A sprung front bumper wraps round a robot's drum-shaped body. This piece completes its right end, where a sensor looks out at walls.

Datum: floor under the body's centre; x rearward, y right, z up, mm.

- Main bumper: outer radius 170 at z 14, leaning in toward a corner at radius 168.3, z 77.5, which is rounded at 9; from there the top rises to z 83 at radius 110. Wall 2.4. It ends at y 130; over its last 8 only the outer 1.2 of the wall remains.
- Body inside: radius 158.
- Fixed cover behind: front edge from (−49, 59) to (−12, 169). The bumper moves 5 rearward and must not touch it.
- Wall sensor on the body, 125° round from the rear, two 5 mm lenses 7 apart at z 34; the view must be open while the bumper is out.
- Knocks against furniture at 0.5 m/s, indoors.
- 20 needed each year.

The outer form must continue the main bumper without a step, so the skin follows the same lean and rounding at 2.4 mm. PA12 is tough enough for a bumper that meets furniture, and powder printing suits a double-curved shell at 20 a year.

An inner lip, 7.8 mm long and 1 mm thick, slides under the main bumper's thinned edge. The glue then works in shear over the lap. A lip of the full 8 × 1.2 mm would touch the thinned edge all over, with no room for glue or for the print's error. So it stands 0.2 mm clear at its outer face and its end, and the outside can be set flush.

The rear edge runs parallel to the fixed cover, 18 mm ahead of it along x. After the 5 mm stroke 13 mm remains, so the bumper clears the cover. Square to the edge, the gap shuts from 17.1 to 12.3 mm, which leaves room for a 12 mm finger. At 11 mm ahead it would shut from 10.4 to 5.7 mm, and squeeze a fingertip that fits into it to about half. A thumb that only just fits in at rest still loses over a quarter of its thickness. The main bumper's designer is asked to move its rear edge forward by 7 mm, from 11 to 18 mm ahead of the cover, so that it doesn't pinch either and the two edges meet in line. The lower rear corner is cut away on a slant.

The sensor sees out through a 16 × 7 mm window with rounded corners. Its width covers both lenses, 12 mm over their edges, with 2 mm to spare at each end.

The model, in FreeCAD:

```python
"""Bumper end."""

import FreeCAD as App
import Part
from FreeCAD import Vector
from math import sin, tan

WALL = 2.4
BUMPER_JOINT_Y = 130
LAP = 8
LAP_GAP = 0.2                                         # room for glue and the print's error at the lip's outer face and end
NOSE_R = 158
STEP_X = -12
SPLIT_Z = 42
DOME_R = 110
BUMPER_R, BUMPER_LEAN, BUMPER_LOW_Z, BUMPER_TOP_Z, BUMPER_EDGE_Z = 170, 1.7, 14, 83, 77.5
BUMPER_GAP, BUMPER_EDGE_R = 18, 9                     # the gap leaves room for a finger at the end of the stroke
CHEEK_EDGE = ((-49, 59), (STEP_X, 169))               # front edge of the top shell, from the brow outward
SENSOR_Z = 30
WALL_ANGLE = 125
Z = Vector(0, 0, 1)


def block(xs, ys, zs):
    """A box between two x, two y and two z."""
    return Part.makeBox(xs[1] - xs[0], ys[1] - ys[0], zs[1] - zs[0], Vector(xs[0], ys[0], zs[0]))


def pull(corners, along):
    """Extrudes a polygon along a vector."""
    return Part.Face(Part.makePolygon(corners + corners[:1])).extrude(along)


def about(half, centre=0):
    return centre - half, centre + half


def bumper_skin(inset):
    """A drum with a raised top and a round edge, as it is outside or a wall further in."""
    low, top = BUMPER_LOW_Z - inset, BUMPER_TOP_Z - inset
    foot = Vector(BUMPER_R - inset, 0, low)
    edge = Vector(BUMPER_R - BUMPER_LEAN - inset, 0, BUMPER_EDGE_Z - inset)
    crown = Vector(DOME_R, 0, top)
    r = BUMPER_EDGE_R - inset

    down = (foot - edge).normalize()
    inward = (crown - edge).normalize()
    half = down.getAngle(inward) / 2
    start = edge + down * (r / tan(half))
    middle = edge + (down + inward).normalize() * (r / sin(half) - r)
    end = edge + inward * (r / tan(half))

    wire = Part.Wire([
        Part.makeLine(Vector(0, 0, low), foot),
        Part.makeLine(foot, start),
        Part.Arc(start, middle, end).toShape(),
        Part.makeLine(end, crown),
        Part.makeLine(crown, Vector(0, 0, top)),
        Part.makeLine(Vector(0, 0, top), Vector(0, 0, low)),
    ])
    return Part.Face(wire).revolve(Vector(0, 0, 0), Z, 360)


# the skin beyond the joint, with the lip
p = bumper_skin(0).cut(bumper_skin(WALL))
p = p.common(block(about(200), (BUMPER_JOINT_Y - LAP + LAP_GAP, 200), (0, 100)))
lap = block(about(200), (BUMPER_JOINT_Y - LAP, BUMPER_JOINT_Y), (0, 100))
p = p.cut(lap.cut(bumper_skin(WALL / 2 + LAP_GAP)))

# the plan behind the top shell's front edge, moved forward by the gap
(x0, y0), (x1, y1) = CHEEK_EDGE
behind = pull([
    Vector(x0 - BUMPER_GAP, y0, 0),
    Vector(x1 - BUMPER_GAP, y1, 0),
    Vector(x1 - BUMPER_GAP, 200, 0),
    Vector(200, 200, 0),
    Vector(200, y0, 0),
], Vector(0, 0, 100))
p = p.cut(behind)

# the slope under the bumper's end
slope = pull([
    Vector(-58, 0, BUMPER_LOW_Z),
    Vector(-20, 0, SPLIT_Z + 4),
    Vector(0, 0, 0),
    Vector(-58, 0, 0),
], Vector(0, 200, 0))
p = p.cut(slope)

# window for the wall sensor
window = block((NOSE_R, 200), about(8), about(3.5, SENSOR_Z + 4))
window = window.makeFillet(2, [e for e in window.Edges if abs(e.Length - (200 - NOSE_R)) < 0.01])
window.rotate(Vector(0, 0, 0), Z, WALL_ANGLE)
p = p.cut(window)

result = p.removeSplitter()
Part.show(result)
```
